Four of these hang under the plate of a vacuum gripper and carry one suction cup each. The plate is 6 mm thick and ends in a Ø44 lobe with a Ø9 hole. Taking its underside as zero, a hollow M8 bolt comes through the hole and reaches 9 mm into the part. The cup's seat has to be 34 mm down; the cup has a Ø14 foot and an open G1/8 stud, 7 long.

Vacuum of up to -85 kPa passes from bolt to cup. At working vacuum a cup pulls with 80 N, and a carton speeding up sideways adds about 12 N at the cup's lip, 68 mm below the plate. Two grippers to a machine and 40 machines make 320 pieces a year.

Bolt, air way and cup share one axis, so this is a lathe part, done from bar with both threads cut on the machine. The loads are small: 12 N at 68 mm is 0.8 N m. That allows 6061, which keeps weight off the end of the arm; it is anodised black against wear.

The top is Ø42 and nearly fills the plate's lobe, so the single bolt clamps a wide face and the holder can't rock. Below 14 mm it steps down to Ø28 and then to Ø16, just more than the cup's foot. Round the G1/8 thread that still leaves 3 mm of wall.

The bore goes right through and serves as the vacuum line: Ø6.8 from the plate, which is also the core of the M8 thread, then Ø8.8 for the cup's end. The M8 thread is 12 deep for 9 mm of bolt, and the G1/8 is 9 deep for 7 mm of stud, so neither bottoms before its face seats. The cup's soft foot seals its own end. At the M8 end metal meets metal: with a dry thread, air would creep in between plate and holder or under the bolt's head, and on along the thread. A ring in the holder's top face would close only the first of these ways, so the bolt is set in anaerobic thread sealant, which closes both. It goes on with an activator, since it cures slowly on anodised aluminium, and the bolt's first turn stays bare, to keep the air way clear.

CAD program (build123d, mm):

```python
"""Cup holder. z = 0 is the plate's underside, and z points down toward the cup."""

from collections import namedtuple
from functools import cache
from build123d import *

Z = Vector(0, 0, 1)
PITCH = {2: 0.4, 3: 0.5, 4: 0.7, 5: 0.8, 6: 1, 8: 1.25, 10: 1.5, 12: 1.75, 9.728: 0.907}
LEAD_IN = 0.5  # the usual chamfer; this part's own is edge, below
SIDES = 24  # bought screws and nuts, and the screw holes in bought units, are drawn with so many sides
Drilling = namedtuple("Drilling", "kind at way d depth through bought", defaults=[False])  # kind: drill, ream, tap, spot (a flat-bottomed counterbore) or mark (a dimple)
Turning = namedtuple("Turning", "outside inside")  # steps along z: (diameter, from, to)


def tapped(m, at, way, depth, through=False):
    return Drilling("tap", Vector(at), way, m, depth, through)


def rod(at, way, d, length):
    return Solid.make_cylinder(d / 2, length, Plane(at, z_dir=way))


def block(x0, x1, y0, y1, z0, z1):
    return Solid.make_box(abs(x1 - x0), abs(y1 - y0), abs(z1 - z0), Plane((min(x0, x1), min(y0, y1), min(z0, z1))))


@cache
def prism(flats, low, high, sides=6):
    """A hexagon, or another regular polygon, extruded along z."""
    with BuildSketch() as outline:
        RegularPolygon(flats / 2, sides, major_radius=False)
    return Solid.extrude(outline.sketch.face().moved(Pos(0, 0, low)), Z * (high - low))


def spun(points, at=(0, 0, 0), way=Z):
    """A half section of (radius, height) points, revolved about way."""
    half = Face(Wire.make_polygon([(r, 0, z) for r, z in points]))
    return Solid.revolve(half, 360, Axis.Z).transform_shape(Plane(at, z_dir=way).reverse_transform)


def tap_drill(hole):
    """Diameter and depth of the hole that a tap enters."""
    pitch = PITCH[hole.d]
    return round(hole.d - pitch + 0.01, 1), hole.depth + 2 * pitch


def hole_shape(hole):
    r, deep = hole.d / 2, hole.depth
    if hole.bought:
        return Plane(hole.at, z_dir=hole.way) * prism(hole.d, 0, deep, SIDES)
    if hole.through or hole.kind == "spot":
        return rod(hole.at, hole.way, hole.d, deep)
    core, bottom = tap_drill(hole) if hole.kind == "tap" else (hole.d - 0.2, deep + 1) if hole.kind == "ream" else (hole.d, deep)
    step = [(core / 2, deep), (core / 2, bottom)] if bottom > deep else []
    return spun([(0, 0), (r, 0), (r, deep), *step, (0, bottom + (0.3 if hole.kind == "mark" else 0.18) * core)], hole.at, hole.way)


def drill(holes):
    """Cuts these holes into the part being built; counterbores first."""
    for batch in ([h for h in holes if h.kind == "spot"], [h for h in holes if h.kind != "spot"]):
        if batch:
            add([hole_shape(h) for h in batch], mode=Mode.SUBTRACT, clean=False)


def steps(start, *rows):
    """Steps of a turned shape from (diameter, end) pairs."""
    return [(d, a, b) for (d, b), a in zip(rows, [start, *(b for _, b in rows)])]


def half_section(shape, edge=LEAD_IN):
    """The (radius, z) corners of a turned shape, anticlockwise, with its outer edges chamfered."""
    low, high = shape.outside[0][1], shape.outside[-1][2]
    points = [(d / 2, z) for d, a, b in shape.outside for z in (a, b)] + [(d / 2, z) for d, a, b in (shape.inside or [(0, low, high)])[::-1] for z in (b, a)]
    out = []
    for a, p, b in zip(points[-1:] + points[:-1], points, points[1:] + points[:1]):
        u, v = Vector(*a) - Vector(*p), Vector(*b) - Vector(*p)
        size = min(edge, 0.4 * u.length, 0.4 * v.length)
        convex = p[0] > 0 and v.cross(u).Z > 1e-9 and size > 0.19
        out += [(round(p[0] + w.X * size, 4), round(p[1] + w.Y * size, 4)) for w in (u.normalized(), v.normalized())] if convex else [p]
    return out


BRACKET_TOP = 26
BRACKET_THICK = 6
HOLDER_TOP, HOLDER_END = BRACKET_TOP + BRACKET_THICK, 66
G_EIGHTH = 9.728  # G1/8, ISO 228
HOLDER_LONG = HOLDER_END - HOLDER_TOP
HOLDER = Turning(steps(0, (42, 14), (28, 22), (16, HOLDER_LONG)), steps(0, (6.8, 22), (8.8, HOLDER_LONG)))
HOLDER_TAPS = [tapped(8, (0, 0, 0), Z, 12, True), tapped(G_EIGHTH, (0, 0, HOLDER_LONG), -Z, 9, True)]  # the M8 bolt is set in thread sealant, which keeps the vacuum
shape = HOLDER
holes = HOLDER_TAPS
edge = 0.8
flats = ()

with BuildPart() as piece:
    with BuildSketch(Plane.XZ):
        Polygon(*half_section(shape, edge), align=None)
    revolve(axis=Axis.Z)
    for x, a, b in flats:
        add(block(x, x + 20, -30, 30, a, b), mode=Mode.SUBTRACT)
    drill(holes)

result = piece.part
```
